Ten steel plates split the arc when a breaker pole interrupts 6 kA. One of these parts stands at each flank of the stack, holds the plates apart and insulates them from one another. Plates and sides go into the case as one unit, so they must hold together by themselves.

The plates are 15 mm deep and 0.8 mm thick, at 1.6 mm pitch. Each has a tab on both flanks, 4.3 mm long and standing out 1.2 mm. Measured from the plate's mouth, one tab lies at 2.5 to 6.8 mm, the other at 8.2 to 12.5 mm. Every other plate is turned over.

With x from the mouth and y from the lowest plate's underside, the case's pocket spans x −0.3 to 15.2 and y −1.3 to 16.5 mm. Its side wall is 1.3 mm from the plates' flanks, with R0.6 fillets at its edges.

We'll use 4,000,000 a year.

Beside an arc the material must insulate and must not melt, which points to a thermoset. Melamine is compression moulded flat, and the ten narrow slots form in the same stroke.

Each slot is 0.95 mm high and 4.45 mm long, 0.15 mm more than the tab both ways, and the tabs are staked. A press fit wouldn't hold the stack together reliably: slot and tab each scatter by about 0.05 mm, so a slot 0.03 mm shorter than the tab would run from 0.07 mm loose to 0.13 mm tight, or 3% of the slot's length, where melamine cracks below 1%; the sheet, too, can be 0.85 mm thick. With the play, the tightest pair still has 0.05 mm to spare.

The part is 1.2 mm thick, and the tabs end flush with its outer face, where each slot has a 0.3 mm chamfer. A chisel with flat shoulders notches each tab's end 0.3 mm deep, which spreads it to about 1.2 mm and keeps it flush. That is too wide for the slot, 1 mm high at most, yet clear of the chamfer, 1.55 mm high at the face, and the notch goes no deeper than the chamfer, so staking doesn't load the melamine. Meanwhile a wedge in the plates' mouths backs their flanks.

The slots alternate between two columns, as the tabs do. Slots in one column therefore have 2.25 mm of material between them, and 1.65 mm between their chamfers; in a single column it would be 0.65 and 0.05 mm. The columns lie equally far from mid-depth, so the same moulding, turned round, fits the other flank.

A 1.2 mm rim beyond the end plates makes the part 17.6 mm high, in a pocket of 17.8 mm. The outer edge is chamfered by 0.4 mm to clear the pocket's fillets.

CAD program (build123d, mm):

```python
"""Chute side. x runs from mid-depth, 7.5 behind the plates' mouth; y from the lowest plate's underside; z from the stack's middle."""

from build123d import *

SLOT_PLAY = 0.15  # takes the scatter of slot, tab and sheet
FLARE = 0.3  # chamfer that the tabs' ends are staked into
ROOT_R = 0.6  # fillets at the edges of the pocket's side wall
PLATES = 10
PLATE_T = 0.8
PLATE_PITCH = 1.6
PLATE_L = 15
PLATE_W = 6.2
TABS, CHUTE_T, CHUTE_RIM = [(2.5, 6.8), (8.2, 12.5)], 1.2, 1.2  # every other plate is turned over, which staggers the slots
CUT = Mode.SUBTRACT


def outline(points):
    """A face from corners (u, v) or (u, v, radius)."""
    corners = [tuple(p) for p in points]
    face = Face(Wire.make_polygon([c[:2] for c in corners]))
    for u, v, *radius in corners:
        if any(radius):
            face = face.fillet_2d(radius[0], [face.vertices().sort_by_distance((u, v, 0))[0]])
    return face


def oblong(u0, v0, u1, v1, radius=0):
    return outline([(u0, v0, radius), (u1, v0, radius), (u1, v1, radius), (u0, v1, radius)])


with BuildPart() as side:
    with BuildSketch(Plane.XY.offset(PLATE_W)):
        add(oblong(-PLATE_L / 2, -CHUTE_RIM, PLATE_L / 2, (PLATES - 1) * PLATE_PITCH + PLATE_T + CHUTE_RIM, 0.5))
        with Locations([((sum(TABS[1 - k % 2]) - PLATE_L) / 2, k * PLATE_PITCH + PLATE_T / 2) for k in range(PLATES)]):
            Rectangle(TABS[0][1] - TABS[0][0] + SLOT_PLAY, PLATE_T + SLOT_PLAY, mode=CUT)
    extrude(amount=CHUTE_T)
    chamfer(side.faces().sort_by(Axis.Z)[-1].outer_wire().edges(), ROOT_R - 0.2)  # clears the pocket's fillets
    chamfer([e for rim in side.faces().sort_by(Axis.Z)[-1].inner_wires() for e in rim.edges()], FLARE)

result = side.part
```
